A diaphragm vacuum pump of 8.2 kg stands on a sheet-metal tray in a fume hood, and this part holds the tray up and stiffens the stand against the pump's shaking. From the middle of the footprint on the worktop, the tray's top is at 246 mm; it is 1.5 mm thick with bends of 1.5 mm inside radius, its lips leave 259 x 197 mm between them and hang down to 220 mm, and M4 screws pass its side lips at 229 mm, 70 mm to front and rear. Rubber trims 180 mm long go under the side edges and raise them 2 mm; the screws' nuts must be reached with the tray in place, the metal is earthed by an M4 lug, and solvent vapour is always about. Ten a year are enough.

Three walls do this job: the sides carry the pump, and the front stops the stand from racking sideways. The rear stays open, so a hand can reach the nuts inside. One sheet of 1.5 mm stainless steel, laser cut and bent twice, makes all three without a weld, and 304 stands up to the vapour.

The shell goes between the tray's side lips and is 258 mm wide outside, 1 mm less than the room there: at the full 259 mm, with no play, a shell or tray bent a few tenths of a millimetre off would jam. The screws draw lips and walls together. Its upper edge stops at 243 mm, 1.5 mm under the tray's sheet, which keeps it clear of the tray's inside bends. The pump's weight therefore passes through the four M4 screws, 20 N each. Their holes are 5 mm, which leaves room for the errors of two bent parts in height and depth; the play takes those in width.

The lower edge is 2 mm above the worktop all round, so only the rubber under the side walls touches it. A 5 mm hole low in each side, 30 mm up, takes the earth stud; one of the two is used.

The model, in CadQuery:

```python
"""Stand shell. Front and sides; the origin is the middle of the footprint."""

import cadquery as cq

STAND_W = 262
STAND_D = 200
STAND_H = 246
STAND_T = 1.5
STAND_R = 1.5
STAND_HOLE, STAND_SCREW_Y, STAND_SCREW_Z, STAND_EARTH = 5, (-70, 70), STAND_H - 17, (70, 30)
STAND_PLAY = 1  # across the shell, between the top's side lips
STAND_SHELL_W, STAND_SHELL_D, STAND_SHELL_H = STAND_W - 2 * STAND_T - STAND_PLAY, STAND_D - 2 * STAND_T, STAND_H - STAND_T - STAND_R
STAND_NOTCH = STAND_R + 2 * STAND_T  # the top's lips end so far from its corners
TRIM_WALL = 2

STAND_JOINT = [(y, STAND_SCREW_Z) for y in STAND_SCREW_Y]
STAND_BACK = STAND_D / 2 - STAND_NOTCH


def stand_holes(spots):
    return cq.Workplane("YZ").pushPoints(spots).circle(STAND_HOLE / 2).extrude(STAND_W / 2, both=True)


front, back = -STAND_SHELL_D / 2, STAND_BACK
height = STAND_SHELL_H - TRIM_WALL

inside = (
    cq.Workplane("XY", origin=(0, front + STAND_T, TRIM_WALL))
    .box(STAND_SHELL_W - 2 * STAND_T, back - front, height, centered=(True, False, False))
    .edges("|Z and <Y")
    .fillet(STAND_R)
)
shell = (
    cq.Workplane("XY", origin=(0, front, TRIM_WALL))
    .box(STAND_SHELL_W, back - front, height, centered=(True, False, False))
    .edges("|Z and <Y")
    .fillet(STAND_R + STAND_T)
    .cut(inside)
    .cut(stand_holes([*STAND_JOINT, STAND_EARTH]))
)

result = shell
```
